People teach a robot by holding a grip under its gripper, and this is the half of that grip at y > 0; it hangs from a plate whose underside is at z = -22, with x forward from the wrist's centre, and has to take 60 N fore and aft at 100 mm below the plate. M3 screws come down through the plate at (111, 7.5) and (75, 3.8); inside, a motor 22 mm thick hangs at (96, 2) to z = -91 with a 16 mm brake 12 mm further, a driver of 7 × 16 × 26 mm has to be held with its rear at x = 72 and its top at z = -88, and half of an 8 × 28 mm trigger shows in front at x = 116, z = -50. The other half closes it at y = 0 with two screws near the bottom; 120 a year, for warm and dry hands.

The motor fixes the girth: the grip is about 30 mm wide and 37 to 46 mm deep, which a hand still closes round. It is 108 mm long and leans back toward the bottom. I sinter it in PA12 with 1.6 mm walls, because it has pockets from two directions and 120 a year would hardly repay a mould with slides.

It hangs by two M3 inserts, 36 mm apart along the hand. The rear one needs a heel that reaches about 10 mm behind the grip. The 60 N make 6 Nm, or 167 N on that lever, shared with the other half: about 83 N an insert.

Inside, a rib carries the driver, which is bonded to it. Near the bottom two posts take the screws that close the halves. The front edge has half the trigger's opening, and a 3 mm hole in the side lets air out.

The part in FreeCAD (millimetres):

```python
"""Handle."""

import math
import FreeCAD as App
import Part
from FreeCAD import Vector

DOWN = Vector(0, 0, -1)
NORTH = Vector(0, 1, 0)
DRAFT, LEAN, SHUT_OFF = 0.6, 1.2, 3  # degrees, on mouldings: plain walls and ribs, sculpted walls, and where steel shuts on steel
THIN_SHELL = 1.6
PALM_Z = (-22, 2)
HANDLE_ROWS = [(PALM_Z[0], 81, 120, 15), (-50, 77, 116, 15), (-85, 67, 113, 15.2), (-118, 59, 104, 14), (-130, 59, 96, 12)]


def slope(degrees):
    return math.tan(math.radians(degrees))


def spline(points, start, end):
    """A smooth cubic through points at whole parameters, with the given tangents at its ends."""
    factors, parts = [0], [start]
    for a, b in zip(points, points[2:]):
        factors.append(1 / (4 - factors[-1]))
        parts.append(((b - a) * 3 - parts[-1]) * factors[-1])
    tangents = [end]
    for f, g in zip(factors[::-1], parts[::-1]):
        tangents.append(g - tangents[-1] * f)
    tangents = tangents[::-1]
    inner = [p * 2 - q + (u * 2 + v) * (1 / 3) for p, q, u, v in zip(points[1:-1], points[2:], tangents[1:-1], tangents[2:])]
    poles = [points[0], points[0] + start * (1 / 3), *inner, points[-1] - end * (1 / 3), points[-1]]
    curve = Part.BSplineCurve()
    curve.buildFromPolesMultsKnots(poles, [4] + [1] * (len(points) - 2) + [4], [float(k) for k in range(len(points))], False, 3)
    return curve


def section(x, y0, y1, low, high, n, rake):
    """Half an outline across X at x, from the height low to its crown. n: 2 an ellipse, 6 nearly square. Its sides lean in, and its crown lies rake degrees further along X."""
    y, half, tall, turns = (y0 + y1) / 2, (y1 - y0) / 2, high - low, [k * math.pi / 400 for k in range(401)]
    lean, ahead = slope(LEAN) * abs(tall), slope(rake) * abs(tall)
    rise = [math.sin(t) ** (2 / n) if 0 < k < 400 else 0 for k, t in enumerate(turns)]
    fine = [Vector(x + ahead * r, y + (half - lean * r) * math.copysign(abs(math.cos(t)) ** (2 / n), math.cos(t)), low + tall * r) for t, r in zip(turns, rise)]
    run = [0]
    for a, b in zip(fine, fine[1:]):
        run.append(run[-1] + (b - a).Length)
    points = [fine[0]]
    for k in range(1, 14):
        s = run[-1] * k / 14
        i = sum(r <= s for r in run) - 1
        points.append(fine[i] + (fine[i + 1] - fine[i]) * ((s - run[i]) / (run[i + 1] - run[i])))
    points.append(fine[-1])
    start, end = [Vector(way * ahead, -lean, way * tall).normalize() * (run[-1] / 14) for way in (1, -1)]
    return Part.Wire([spline(points, start, end).toShape(), Part.LineSegment(points[-1], points[0]).toShape()])


def even(rows, count, span=5):
    """Rows at even steps, on curves that pass through the given ones and never overshoot them. The first span columns are lengths."""
    steps = [math.dist(a[:span], b[:span]) for a, b in zip(rows, rows[1:])]
    rates = [[(v - u) / h for u, v in zip(a, b)] for a, b, h in zip(rows, rows[1:], steps)]
    slopes = [rates[0], *([2 * p * q / (p + q) if p * q > 0 else 0 for p, q in zip(a, b)] for a, b in zip(rates, rates[1:])), rates[-1]]
    out = []
    for i in range(count):
        s, k = i * sum(steps) / (count - 1), 0
        while k < len(steps) - 1 and s > steps[k]:
            s, k = s - steps[k], k + 1
        t, h = s / steps[k], steps[k]
        out.append([(1 + 2 * t) * (1 - t) ** 2 * a + t * (1 - t) ** 2 * h * p + t * t * (3 - 2 * t) * b + t * t * (t - 1) * h * q for a, b, p, q in zip(rows[k], rows[k + 1], slopes[k], slopes[k + 1])])
    return out


def hull(rows, wall=0, count=16):
    """The upper half of a smooth solid along X through rows; it reaches a little past z = 0. With wall: the room inside it, which runs past the open start."""
    if wall:
        def rate(k, i):
            a, b = rows[max(k - 1, 0)], rows[min(k + 1, len(rows) - 1)]
            return (b[i] - a[i]) / (b[0] - a[0])

        inner = [(r[0], *[r[i] + wall * math.hypot(1, rate(k, i)) * (1 if i % 2 else -1) for i in range(1, 5)], r[5]) for k, r in enumerate(rows)]
        rows = [(inner[0][0] - 3, *inner[0][1:]), *inner[1:-1], (inner[-1][0] - wall, *inner[-1][1:])]
    rows = even(rows, count)
    first, last = SHUT_OFF if wall else DRAFT, DRAFT
    sections = []
    for x, y0, y1, z0, z1, n in rows:
        rake = first - (first + last) * (x - rows[0][0]) / (rows[-1][0] - rows[0][0])
        sections.append(section(x, y0, y1, -1 if wall else -0.5, z1, n, rake))
    return Part.makeLoft(sections, True, False, False, 8)


def outline(corners, z=0):
    """A wire at height z through corners (x, y, radius); the radius may be left off."""
    points, ends, arcs, edges = [Vector(c[0], c[1], z) for c in corners], [], [], []
    for k, corner in enumerate(corners):
        p, r = points[k], corner[2] if len(corner) > 2 else 0
        a, b = (points[k - 1] - p).normalize(), (points[(k + 1) % len(points)] - p).normalize()
        half = a.getAngle(b) / 2
        ends.append((p + a * (r / math.tan(half)), p + b * (r / math.tan(half))))
        arcs.append(Part.Arc(ends[-1][0], p + (a + b).normalize() * (r / math.sin(half) - r), ends[-1][1]).toShape() if r else None)
    for k in range(len(ends)):
        if (ends[k - 1][1] - ends[k][0]).Length > 1e-6:
            edges.append(Part.LineSegment(ends[k - 1][1], ends[k][0]).toShape())
        if arcs[k]:
            edges.append(arcs[k])
    return Part.Wire(edges)


def drawn_in(corners, by):
    """The corners of an outline that lies so far inside this one."""
    points, out = [Vector(c[0], c[1], 0) for c in corners], []
    way = math.copysign(1, sum(points[k - 1].cross(p).z for k, p in enumerate(points)))
    for k, (p, corner) in enumerate(zip(points, corners)):
        u, v = (p - points[k - 1]).normalize(), (points[(k + 1) % len(points)] - p).normalize()
        a, b = Vector(-u.y, u.x, 0) * way, Vector(-v.y, v.x, 0) * way
        q, r = p + (a + b) * (by / (1 + a.dot(b))), sum(corner[2:])
        out.append((q.x, q.y, r and r - by * math.copysign(1, a.cross(b).z * way)))
    return out


def tapered(corners, low, high, angle=DRAFT, true_at=None):
    """A prism with draft: it narrows from low to high, and has the corners' size at true_at, or else at low."""
    wires = []
    for z in (low, high):
        inset = slope(angle) * (z - (low if true_at is None else true_at)) * math.copysign(1, high - low)
        wires.append(outline(drawn_in(corners, inset), z))
    return Part.makeLoft(wires, True, True)


def boss(d, low, high, at=(0, 0), angle=DRAFT):
    """A round boss or hole with draft: d across at low, and wider toward high."""
    tall = abs(high - low)
    return Part.makeCone(d / 2, d / 2 + slope(angle) * tall, tall, Vector(at[0], at[1], low), Vector(0, 0, math.copysign(1, high - low)))


def frame(x, y):
    return [(x[0], y[0]), (x[1], y[0]), (x[1], y[1]), (x[0], y[1])]


def plane(origin, x_dir, z_dir):
    return App.Placement(origin, App.Rotation(x_dir, z_dir.cross(x_dir), z_dir, "ZXY"))


RIB = 1.4
HANDLE_SCREWS = [(111, -7.5), (111, 7.5)]
GRIP_DRIVER = (72, 79), (-8, 8), (-114, -88)
HEEL_SCREWS = [(75, -3.8), (75, 3.8)]
HANDLE_VENT, LID_SCREWS = (103, -32), [(70, -122), (88, -122)]  # x, z of the small hole in each side, and of the screws that close it
GRIP = plane(Vector(0, 0, 0), DOWN, NORTH)
TRIGGER = plane(Vector(116, 0, -50), NORTH, Vector(math.cos(math.radians(9)), 0, -math.sin(math.radians(9))))

# Each half hangs on the palm by two inserts, one of them in the heel. The driver is bonded to a rib.
top, (x, y), heel = -PALM_Z[0], HANDLE_SCREWS[1], HEEL_SCREWS[1]
rows = [(-z - (z == PALM_Z[0]), -x1, -x0, -w, w, 2.8) for z, x0, x1, w in HANDLE_ROWS]
spur = tapered([(top - 2, 3.8 - heel[0]), (top + 8.6, 3.8 - heel[0], 3), (top + 10, -heel[0] - 9.5), (top - 2, -heel[0] - 9.5)], -1, 2 * heel[1])

# The ribs and notches for tapping screws, which hold the two halves together
screw = 2.9
points = [(-v, -u) for u, v in LID_SCREWS]
ribs = [boss(2 * screw, -2, 50, p) for p in points]
notches = [boss(0.76 * screw, 1.6 * screw, -1, p) for p in points]
ribs += [
    tapered(frame((top - 6, top + 8.5), (-x - 12, 3.5 - x)), 20, y - 3.5, true_at=y),
    tapered(frame((8 - GRIP_DRIVER[2][1], -1 - GRIP_DRIVER[2][0]), (-GRIP_DRIVER[0][0], RIB - GRIP_DRIVER[0][0])), 20, -2, true_at=10),
]
vent = boss(3, 5, 20, (-HANDLE_VENT[1], -HANDLE_VENT[0]))

room = hull(rows, THIN_SHELL)
for rib in ribs:
    room = room.cut(rib)

part = hull(rows).fuse(spur)
part = part.cut(room)
part = part.cut(Part.makeBox(200, 200, 50, Vector(0, -200, -50)))  # all that lies in the other half
for opening in (vent, *notches):
    part = part.cut(opening)
part = part.transformed(GRIP.toMatrix())

trigger = Part.Face(outline([(-4.1, -14.1, 3), (0, -14.4), (4.1, -14.1, 3), (4.1, 14.1, 3), (0, 14.4), (-4.1, 14.1, 3)], -6)).extrude(Vector(0, 0, 12))
part = part.cut(trigger.transformed(TRIGGER.toMatrix()))

# Holes for brass inserts, and the seat that they open into
part = part.cut(Part.makeBox(90, 70, 60, Vector(60, -35, PALM_Z[0])))
for px, py in (HANDLE_SCREWS[1], HEEL_SCREWS[1]):
    part = part.cut(Part.makeCylinder(2, 7, Vector(px, py, PALM_Z[0] - 7)))

result = part.removeSplitter()
Part.show(result)
```
